This housing is the frame of a 25 N microscope head that may carry a 1 kg camera. Datums are the optical axis and the face resting on a 76 mm bore holder (z = 0, x rearward).
Below sits a 76 mm lens shroud with a 62 mm bore, on three M3 screws and a 2 mm pin at 34.5 mm radius. At z = 21 lies a 77 mm wide bridge, with M3 screws at x = −11 and 2 mm pins at x = 17, all at y = ±34.5. A 6 mm cross shaft lies at x = −28, z = 31; its knobs, at y = ±50, have 3 mm stop pins on a 10 mm radius and turn 270°. An M3 lock screw reaches it from the front at y = 7. At z = 50 comes a cover: M4 screws at (34, ±36), 2 mm pins at (38.5, ±39.5), and two M2 screws at (−45, ±7), inclined 45°. Quantity: 2,000 a year.

Everything optical is located from this piece, so it needs many accurate faces on a light, hollow body. Die-cast A380 gives the hollow at 2,000 a year; milling it from solid would waste most of the block. Walls are 3 mm with 1° of draft, and the machined seats carry 0.5 mm of stock; the rim under the cover has none and stays as cast. It is painted.

The body is 90 mm wide, which leaves room for the 77 mm bridge between the walls. The floor is 6.5 mm thick within 42 mm of the optical axis, and 3 mm beyond. A 76 mm register, 1.5 mm deep, centres the shroud and leaves 5 mm of floor under its screws.

Ribs inside rise to z = 21 and are faced together, so the bridge sits flat. The shaft runs in reamed holes in two side bosses. Each boss has an arc-shaped pocket whose ends stop the knob's pin, so no separate stop is needed.

The M4 cover screws go up from below, in deep cored holes, and leave the top clear. A vee across the front ribs gives the inclined M2 drills a square face.

The part in FreeCAD (millimetres):

```python
"""Zoom housing."""

from math import cos, pi, radians, sin, tan

import FreeCAD as App
import Part
from FreeCAD import Vector

STOCK = 0.5  # left on die castings for machining
PITCH = {2: 0.4, 2.5: 0.45, 3: 0.5, 4: 0.7, 5: 0.8, 6: 1, 8: 1.25, 10: 1.5}
HOLDER_BORE = 76
HOUSING_R, HOUSING_X, HOUSING_REAR, HOUSING_H, WALL, FLOOR_Z, REGISTER = 45, -7, 43, 50, 3, 6.5, 1.5
SHROUD_BORE = 62
SHROUD_BOLT_R = 34.5
COVER_SCREWS, LIP_Y, LIP_T = [(34, y) for y in (-36, 36)], 7, 3.8
LIP_NOTCH = 1.6
LIP_NOTCH_X = LIP_T / cos(pi / 4) - HOUSING_H
COVER_DOWELS = [(38.5, y) for y in (-39.5, 39.5)]
SHROUD_DOWEL = (-SHROUD_BOLT_R, 0)
DOWEL_BORE = 2.05
SLOPE_S = 75
SHAFT_X = -28
SHAFT_Z = 31
SHAFT_D = 6
BOSS_Y = 50
ZOOM_TURN = 270
POST_R = 10
BRIDGE_Z = 21
BRIDGE_Y = 34.5
BRIDGE_SCREW_X = -11
BRIDGE_DOWEL_X = 17
SIDES = (1, -1)  # the user's left, then right

ORIGIN = Vector(0, 0, 0)
Y_AXIS = Vector(0, 1, 0)
Z_AXIS = Vector(0, 0, 1)
DOWN = Vector(0, 0, -1)


def line(a, b):
    return Part.LineSegment(a, b).toShape()


def arc(a, b, c):
    """An arc from a through b to c."""
    return Part.Arc(a, b, c).toShape()


def cone(r1, r2, height, x=0, y=0, z=0):
    """A cone that stands on (x, y, z), r1 at its foot."""
    return Part.makeCone(r1, r2, height, Vector(x, y, z))


def drilled(part, points, d, depth, lead=0, direction=DOWN):
    """A hole along direction from each point; lead starts it above a curved face."""
    for point in points:
        part = part.cut(Part.makeCylinder(d / 2, depth + lead, point - direction * lead, direction))
    return part


def tapped(part, points, size, depth, lead=0, direction=DOWN):
    """A blind tapped hole, drilled three pitches deeper than its thread."""
    part = drilled(part, points, size, depth, lead, direction)
    return drilled(part, points, round(size - PITCH[size], 2), depth + 3 * PITCH[size], direction=direction)


def housing_plan(grow, z):
    r, rear, corner = HOUSING_R + grow, HOUSING_REAR + grow, 10 + grow
    x, y = rear - corner, r - corner  # centre of the corner arcs
    mid = corner * cos(pi / 4)
    return Part.Wire([
        line(Vector(HOUSING_X, -r, z), Vector(x, -r, z)),
        arc(Vector(x, -r, z), Vector(x + mid, -y - mid, z), Vector(rear, -y, z)),
        line(Vector(rear, -y, z), Vector(rear, y, z)),
        arc(Vector(rear, y, z), Vector(x + mid, y + mid, z), Vector(x, r, z)),
        line(Vector(x, r, z), Vector(HOUSING_X, r, z)),
        arc(Vector(HOUSING_X, r, z), Vector(HOUSING_X - r, 0, z), Vector(HOUSING_X, -r, z)),
    ])


def housing_block(grow, depth):
    """The plan taken down from the top, with one degree of draft and a rounded bottom edge."""
    bottom = housing_plan(grow - depth * tan(radians(1)), HOUSING_H - depth)
    top = housing_plan(grow, HOUSING_H)
    block = Part.makeLoft([bottom, top], True, True)
    floor = min(block.Faces, key=lambda face: face.CenterOfMass.z)
    return block.makeFillet(1.5, floor.Edges)


def slot(length, width, z):
    """The outline of a slot along X, length over its round ends."""
    r, half = width / 2, (length - width) / 2
    a, b, c = Vector(half, -r, z), Vector(half + r, 0, z), Vector(half, r, z)
    d, e, f = Vector(-half, r, z), Vector(-half - r, 0, z), Vector(-half, -r, z)
    return Part.Wire([arc(a, b, c), line(c, d), arc(d, e, f), line(f, a)])


def rib(x, y, top, length, width, depth, draft, angle=0):
    """A slot-shaped rib that widens downwards from its top."""
    grow = 2 * depth * tan(radians(draft))
    solid = Part.makeLoft([slot(length + grow, width + grow, -depth), slot(length, width, 0)], True, True)
    return solid.rotated(ORIGIN, Z_AXIS, angle).translated(Vector(x, y, top))


def housing_room():
    """The inside of the zoom housing, less its ribs and bosses."""
    room = housing_block(-WALL, HOUSING_H - FLOOR_Z)
    for x, y in COVER_SCREWS:
        room = room.cut(cone(7 + HOUSING_H * tan(radians(1)), 7, HOUSING_H, x + 1, y + y / abs(y)))
    for side in SIDES:
        room = room.cut(rib(-45, side * LIP_Y, HOUSING_H, 12, 4.4, HOUSING_H, 1))
    for x, width in ((BRIDGE_SCREW_X, 6), (BRIDGE_DOWEL_X, 5)):
        for side in SIDES:
            room = room.cut(
                rib(x, side * (BRIDGE_Y + 4), BRIDGE_Z + STOCK, width + 8, width, BRIDGE_Z, 1.5, 90)
            )
    return room


def arc_slot(w, z):
    """The outline of the knob pin's slot, w to each side of its centre line."""
    a = radians(189.5 - ZOOM_TURN / 2)
    c, s = cos(a), sin(a)
    outer, inner = POST_R + w, POST_R - w
    outer_start, outer_end = Vector(outer * c, outer * s, z), Vector(outer * c, -outer * s, z)
    inner_start, inner_end = Vector(inner * c, -inner * s, z), Vector(inner * c, inner * s, z)
    return Part.Wire([
        arc(outer_start, Vector(-outer, 0, z), outer_end),
        arc(outer_end, Vector(POST_R * c + w * s, w * c - POST_R * s, z), inner_start),
        arc(inner_start, Vector(-inner, 0, z), inner_end),
        arc(inner_end, Vector(POST_R * c + w * s, POST_R * s - w * c, z), outer_start),
    ])


def knob_boss():
    """For a zoom knob; the ends of its pocket stop the knob's pin."""
    draft = BOSS_Y * tan(radians(2))
    pocket = Part.makeLoft([arc_slot(6.5 / 2 - draft, STOCK), arc_slot(6.5 / 2, BOSS_Y + STOCK)], True, True)
    return (
        cone(18, 16, BOSS_Y - 15, z=15 + STOCK)
        .cut(pocket)
        .cut(cone(3 - draft, 3, BOSS_Y, x=POST_R, z=STOCK))
    )


def housing_casting():
    casting = housing_block(0, HOUSING_H - 3.5)
    casting = casting.fuse(cone(42, 42.2, 4 + STOCK, z=-STOCK))
    boss = knob_boss()
    shaft_core = cone(2.2, 2.7, 12, z=BOSS_Y + STOCK - 12)
    shaft = Vector(SHAFT_X, 0, SHAFT_Z)
    for side in SIDES:
        casting = casting.fuse(boss.rotated(ORIGIN, Vector(1, 0, 0), -90 * side).translated(shaft))
        casting = casting.cut(shaft_core.rotated(ORIGIN, Vector(1, 0, 0), -90 * side).translated(shaft))
    casting = casting.cut(housing_room())
    seam = (  # the seam down the front
        Part.makeBox(1.1, 1.1, 110, Vector(-1.1 / 2, -1.1 / 2, -110 / 2))
        .rotated(ORIGIN, Z_AXIS, 45)
        .rotated(ORIGIN, Y_AXIS, -1)
        .translated(Vector(HOUSING_X - HOUSING_R - 0.2, 0, HOUSING_H))
    )
    casting = casting.cut(seam)
    casting = casting.cut(cone(SHROUD_BORE / 2 - 0.8, SHROUD_BORE / 2 - 0.4, FLOOR_Z + 2, z=-1))
    casting = casting.cut(cone(HOLDER_BORE / 2 - 0.3, HOLDER_BORE / 2 - 0.5, REGISTER - STOCK + 1, z=-1))
    for x, y in COVER_SCREWS:
        casting = casting.cut(cone(4.7, 3.8, HOUSING_H - 5, x, y))
    return casting


def bridge_seat(side):
    """What a cutter sweeps, as it faces the ribs under the bridge."""
    outline = slot(BRIDGE_DOWEL_X - BRIDGE_SCREW_X + 8 + 10, 10, BRIDGE_Z)
    seat = Part.Face(outline).extrude(Vector(0, 0, 1))
    return seat.translated(Vector((BRIDGE_SCREW_X + BRIDGE_DOWEL_X) / 2, side * (BRIDGE_Y + 0.5), 0))


housing = (
    housing_casting()
    .common(Part.makeBox(200, 2 * BOSS_Y, HOUSING_H + 1, Vector(-100, -BOSS_Y, 0)))
    .cut(Part.makeCylinder(HOLDER_BORE / 2, REGISTER))
    .cut(Part.makeCylinder(SHROUD_BORE / 2, FLOOR_Z + 1))
)
shroud_bolts = [
    Vector(SHROUD_BOLT_R * cos(radians(a)), SHROUD_BOLT_R * sin(radians(a)), FLOOR_Z) for a in (0, 120, 240)
]
housing = drilled(housing, shroud_bolts, 3.4, FLOOR_Z)
housing = drilled(housing, [Vector(x, y, HOUSING_H) for x, y in COVER_SCREWS], 4.5, 6)
for side in SIDES:
    housing = housing.cut(bridge_seat(side))
housing = tapped(housing, [Vector(BRIDGE_SCREW_X, side * BRIDGE_Y, BRIDGE_Z) for side in SIDES], 3, 8)
housing = drilled(housing, [Vector(BRIDGE_DOWEL_X, side * BRIDGE_Y, BRIDGE_Z) for side in SIDES], DOWEL_BORE, 4)
housing = drilled(housing, [Vector(x, y, HOUSING_H) for x, y in COVER_DOWELS], DOWEL_BORE, 4)
housing = drilled(housing, [Vector(*SHROUD_DOWEL, FLOOR_Z)], DOWEL_BORE, FLOOR_Z)
housing = drilled(housing, [Vector(SHAFT_X, -BOSS_Y, SHAFT_Z)], SHAFT_D, 2 * BOSS_Y, direction=Y_AXIS)
# zoom lock
housing = drilled(housing, [Vector(HOUSING_X - HOUSING_R, LIP_Y, SHAFT_Z)], 3, 15, direction=Vector(1, 0, 0))
# a vee across the lip screws' ribs, square to which they are drilled
notch = LIP_NOTCH / cos(pi / 4)
housing = housing.cut(
    Part.makeBox(notch, 3 * LIP_Y, notch, Vector(-notch / 2, -3 * LIP_Y / 2, -notch / 2))
    .rotated(ORIGIN, Y_AXIS, 45)
    .translated(Vector(LIP_NOTCH_X, 0, HOUSING_H))
)
slope = App.Rotation(Y_AXIS, -45)
lip_screws = [slope.multVec(Vector(LIP_T, side * LIP_Y, SLOPE_S - 7)) for side in SIDES]
housing = tapped(housing, lip_screws, 2, 6.2, lead=1, direction=slope.multVec(DOWN))

result = housing.removeSplitter()
Part.show(result)
```
